Two joints of a robot have a motor built straight onto a strain wave gear. This part holds motor and gear on one axis. With 1,200 robots a year, 2,400 are needed. Z = 0 is the gear's rear face, with Z toward the gear.

- Casting: 110 H7 seat with its floor at Z = -6, and a 92 mm opening behind. Gear and this part share the seat.
- Twelve M4 screws on 102 mm pass through the gear into the casting.
- Gear: cup 61 mm inside; its wave generator starts at Z = 21.
- Stator: 76 mm across, Z = -30 to -6, glued.
- Rotor bearing 30 x 42 x 7 from Z = -4; it slides against a wave washer needing 1.5 mm.
- Shaft seal 30 x 40 x 7 against the gear's grease.
- Rear shield at Z = -32: four M3 on 82 mm, the first at 15°.
- Peak torque: 217 N m at the gear, 2.2 N m at the stator.

Everything here is concentric, so the part is turned. Stator bore and bearing seat are cut from the same end. I use 6061-T6, which also carries the stator's heat to the casting.

A 6 mm flange, 109.99 mm across, fills the seat behind the gear and is clamped between gear and casting. The 217 N m passes through that joint: 217 / (0.051 x 12) = 355 N of friction at each M4 screw.

Behind the flange an 88 mm barrel leaves 6 mm round the stator, enough for M3 threads in its end. The stator stops against a 2 mm shoulder. Its glue sees only 2.2 / 0.038 = 58 N over some 5,700 mm².

In front, a 46 mm nose reaches 13 mm into the gear's cup and ends 8 mm short of the wave generator. It holds bearing, washer and seal in line. The bearing bore has 0.01 mm of play, so the washer can push the ring. The nose's wall is 2 mm round the bearing.

The part in build123d (millimetres):

```python
"""Large motor housing."""

import math
from collections import namedtuple
from build123d import *

LEAD_IN = 0.5
PIN_LEAD_IN = 0.3
BOND = 0.06
PITCH = {2: 0.4, 2.5: 0.45, 3: 0.5, 4: 0.7, 5: 0.8, 6: 1, 8: 1.25, 10: 1.5}
CLEARANCE = {2: 2.4, 2.5: 2.9, 3: 3.4, 4: 4.5, 5: 5.5, 6: 6.6, 8: 9, 10: 11}
SEAL_SLOPE = 76  # the lead-in for an O-ring, from the face
UP = Rot(0, 0, 0)
DOWN = Rot(180, 0, 0)
ON_FLOOR = (Align.CENTER, Align.CENTER, Align.MIN)
Gear = namedtuple("Gear", "size ring ring_height ring_circle ring_screws spline length out_circle out_screws screw cup pilot wave_bore wave_from wave_to wall brim_seal out_seal grams")
GEAR_25 = Gear(25, 110, 22, 102, 12, 85, 34, 77, 16, 4, 61, 66, 28, 21, 31, 6, 90, 68.5, (620, 560, 150))
SLIDE = 0.01
CENTRED = 0.01
Ring = namedtuple("Ring", "bore outside width")
BEARINGS = {"MR115": Ring(5, 11, 4), "6800": Ring(10, 19, 5), "6805": Ring(25, 37, 7), "6806": Ring(30, 42, 7), "6808": Ring(40, 52, 7), "6810": Ring(50, 65, 7)}
Wave = namedtuple("Wave", "bore outside strip waves free room newtons")  # wave washers, by the bearing that they push
WAVES = {"MR115": Wave(8, 10.6, 0.12, 3, 0.9, 0.6, 8), "6800": Wave(15, 18.6, 0.2, 3, 1.6, 1, 16), "6805": Wave(30, 36.6, 0.35, 4, 2.2, 1.5, 72), "6806": Wave(34, 41.6, 0.4, 4, 2.3, 1.5, 97)}
Drive = namedtuple("Drive", "name gear bearing housing stator stator_bore stator_length brake encoder inner_seal outer_seal tube watts grams")
LARGE = Drive("Large", GEAR_25, "6806", 88, 76, 48, 24, 56, 54, Ring(30, 40, 7), Ring(25, 32, 4), 20, 400, (430, 110, 125, 14, 25, 15, 12))
HOUSING_FLANGE = -6
HOUSING_NOSE = 13
HOUSING_END = -32
FRONT_BEARING = -4
SHIELD_ANGLE = 15


def several(places):
    return [places] if isinstance(places, Location) else list(places)


def bolt_circle(place, d, count, first=None):
    """Places on a circle round the place's axis; unless the first angle is given, they straddle its x axis."""
    first = 180 / count if first is None else first
    return [place * Rot(0, 0, first + 360 * k / count) * Pos(d / 2, 0, 0) for k in range(count)]


def rod(d, z0, z1, places=UP, mode=Mode.ADD):
    with Locations(*(place * Pos(0, 0, z0) for place in several(places))):
        Cylinder(d / 2, z1 - z0, align=ON_FLOOR, mode=mode)


def rounded(place, width, length, corner):
    with BuildSketch(Plane(place)) as outline:
        if 2 * corner == length:
            SlotOverall(width, length)
        else:
            RectangleRounded(width, length, corner)
    return outline.sketch


def pad(place, width, length, corner, z0, z1, mode=Mode.ADD):
    extrude(rounded(place * Pos(0, 0, z0), width, length, corner), z1 - z0, mode=mode)


def spun(points, mode=Mode.ADD):
    """A profile (r, z), revolved about z."""
    with BuildSketch(Plane.XZ) as profile:
        Polygon(*points, align=None)
    revolve(profile.sketch, Axis.Z, mode=mode)


Turned = namedtuple("Turned", "start outside inside edge groove recess cone funnel", defaults=((), LEAD_IN, None, None, None, None))


def contour(turned, inner=False):
    """The outer or inner contour (r, z) from start to end, with every free edge chamfered."""
    steps, way = (turned.inside or ((0, turned.outside[-1][1]),), -1) if inner else (turned.outside, 1)
    points, z = [], turned.start
    for k, (d, end) in enumerate(steps):
        drops = [way * (d - steps[n][0]) / 2 if 0 <= n < len(steps) else d for n in (k - 1, k + 1)]
        a, b = (max(drop if drop < 0.6 else min(turned.edge, drop / 2), 0) if d else 0 for drop in drops)  # a slight step is all chamfer
        first, last = [(d / 2 - way * a, z)] * (a != drops[0] or not d) + [(d / 2, z + a)] * bool(a), [(d / 2, end - b)] * bool(b) + [(d / 2 - way * b, end)] * (b != drops[1] or not d)
        if inner and turned.funnel and turned.funnel[0] == z:
            first = [((d + turned.funnel[1]) / 2, z), (d / 2, z + turned.funnel[2])]
        if not inner and turned.cone and turned.cone[0] == end:
            last = [(d / 2, end - turned.cone[2]), ((d - turned.cone[1]) / 2, end)]
        points += first + last
        z = end
    return points


Cut = namedtuple("Cut", "kind name places size depth over inner through", defaults=(0, 0, False))


def drilled(name, places, d, depth, over=0.5):
    return Cut("drill", name, several(places), d, depth, over, through=True)


def tapped(name, places, m, depth, through=False, over=0.5):
    return Cut("tap", name, several(places), m, depth, over, through=through)


def pilot_hole(cut):
    """Diameter and depth of the drilled hole under a thread or a reamed seat."""
    if cut.kind == "tap":
        return round(cut.size - PITCH[cut.size] + 0.01, 1), cut.depth + 2 * PITCH[cut.size]
    return round(cut.size - (0.2 if cut.size < 13 else 0.5), 1), cut.depth + 1


def removed(cut):
    """What one cut takes away, about its own mouth."""
    with BuildPart() as chips:
        if cut.kind == "arc":
            radius, width, sweep = cut.size
            with BuildSketch():
                SlotArc(Edge.make_circle(radius, start_angle=0, end_angle=sweep), width)
            extrude(amount=cut.over, dir=(0, 0, 1))
        elif cut.kind == "flat":
            Box(*cut.size, cut.over, align=ON_FLOOR)
        elif cut.kind == "outline":
            rod(2 * cut.size[0], 0, cut.over)
            pad(UP, *cut.size, 0, cut.over, Mode.SUBTRACT)
        elif isinstance(cut.size, tuple):
            pad(UP, *cut.size, 0, cut.over)
        elif cut.kind == "island":
            rod(cut.size, 0, cut.over)
            rod(cut.inner, 0, cut.over, mode=Mode.SUBTRACT)
        elif cut.kind == "back":
            rod(cut.size, -cut.depth - cut.over, -cut.depth)
        elif cut.kind == "slope":
            with Locations((0, 0, -cut.depth)):
                Cone(cut.inner / 2, cut.size / 2 - LEAD_IN, 2 * LEAD_IN * math.tan(math.radians(SEAL_SLOPE)), align=ON_FLOOR)
        elif cut.kind == "mouth":
            with BuildSketch(Plane.XZ):
                Rectangle(cut.size / 2 + cut.depth, cut.depth, align=(Align.MIN, Align.MAX))
                with Locations((cut.size / 2 + cut.depth, -cut.depth)):
                    Circle(cut.depth, mode=Mode.SUBTRACT)
            revolve(axis=Axis.Z)
        else:
            r, end = cut.size / 2, -cut.depth - 0.5 * cut.through
            lead = {"bore": LEAD_IN, "ream": PIN_LEAD_IN, "sink": cut.inner / 2 - r}.get(cut.kind)
            mouth = [(0, 0), (r + lead, 0), (r, -lead)] if lead else [(0, cut.over), (r, cut.over)]
            floor = [(0, end)]
            if cut.kind in ("tap", "ream") and not cut.through:
                d, depth = pilot_hole(cut)
                floor = [(d / 2, end), (d / 2, -depth), (0, -depth - d / 2 * math.tan(math.radians(20)))]
            spun([*mouth, (r, end), *floor])
    return chips.solid()


def machine(cuts):
    """Takes the cuts off the piece: faces, then bores, then holes."""
    for kinds in (("pocket", "island", "outline", "back", "flat"), ("bore", "arc", "counterbore"), ("drill", "sink", "tap", "ream", "slope", "mouth")):
        if chips := [shape.moved(place) for cut in cuts if cut.kind in kinds for shape in [removed(cut)] for place in cut.places]:
            add(chips, mode=Mode.SUBTRACT)


def turned_piece(turned, cuts=()):
    with BuildPart() as piece:
        spun(contour(turned) + contour(turned, inner=True)[::-1])
        if turned.groove:
            d, z0, z1 = turned.groove
            spun([(d / 2, z0), (d, z0), (d, z1), (d / 2, z1)], Mode.SUBTRACT)
        if turned.recess:
            rod(*turned.recess, mode=Mode.SUBTRACT)
        machine(cuts)
    return piece.part


def level(z, turn=UP):
    return Pos(0, 0, z) * turn


def ring_pilot(gear):
    """What slides into the gear's seat."""
    return gear.ring - CENTRED


def ring_places(gear, place):
    return bolt_circle(place, gear.ring_circle, gear.ring_screws, 0)


def shield_screws(drive, z):
    return bolt_circle(level(z), (drive.housing + drive.stator) / 2, 4, SHIELD_ANGLE)


def flipped(places):
    return [place * DOWN for place in places]


def motor_housing(drive):
    bearing, gear = BEARINGS[drive.bearing], drive.gear
    shape = Turned(HOUSING_END, ((drive.housing, HOUSING_FLANGE), (ring_pilot(gear), 0), (bearing.outside + 4, HOUSING_NOSE)),
                   ((drive.stator + BOND, HOUSING_FLANGE), (drive.stator - 4, FRONT_BEARING), (bearing.outside + SLIDE, FRONT_BEARING + bearing.width + WAVES[drive.bearing].room),
                    (WAVES[drive.bearing].bore - 1, HOUSING_NOSE - drive.inner_seal.width), (drive.inner_seal.outside, HOUSING_NOSE)))
    return shape, [drilled("gear screws", ring_places(gear, UP), CLEARANCE[gear.screw], -HOUSING_FLANGE), tapped("end shield screws", flipped(shield_screws(drive, HOUSING_END)), 3, 6.5)]


shape_and_cuts = motor_housing(LARGE)

result = turned_piece(*shape_and_cuts)
```
